The plastic shell of a driver's console is 4 mm thick and stands in front of an upright steel plate. Its inner face is 146 mm from that plate, and two posts must hold it there. Each post is fixed square to the 4 mm mild steel plate and receives one M6 × 12 screw that comes through the shell from outside. Somebody's knee may push the shell sideways with 100 N at one post. The cab is dry but shakes. With two posts in a machine, 400 are needed a year.

A plain round bar does this. It is mild steel S235, because it is welded to a mild steel plate, and it is cut and faced on a lathe to 146 mm, so that the shell rests on its end and isn't pulled inward by the screw.

The diameter is 16 mm. A sideways push of 100 N at the tip bends the root with 14.6 N m, which is 36 MPa. It also leaves 5 mm of wall round the thread and a broad face for the plastic to bear on.

The far end has an M6 thread, 12 mm deep. The screw passes 4 mm of shell and enters about 8 mm, so it can't reach the bottom before it clamps.

There is no flange or shoulder: a fillet weld round the foot is enough, and either post fits either place.

The part in CadQuery (millimetres):

```python
"""Console post."""

import cadquery as cq

SKIN = 4  # wall of the formed covers

CONSOLE_DEEP = 150


def shell_post(deep):
    return (
        cq.Workplane("XY")
        .circle(8)
        .extrude(deep - SKIN)
        .faces(">Z")
        .workplane()
        .hole(6, 12)
    )


def make_console_post():
    return shell_post(CONSOLE_DEEP)


result = make_console_post()
```
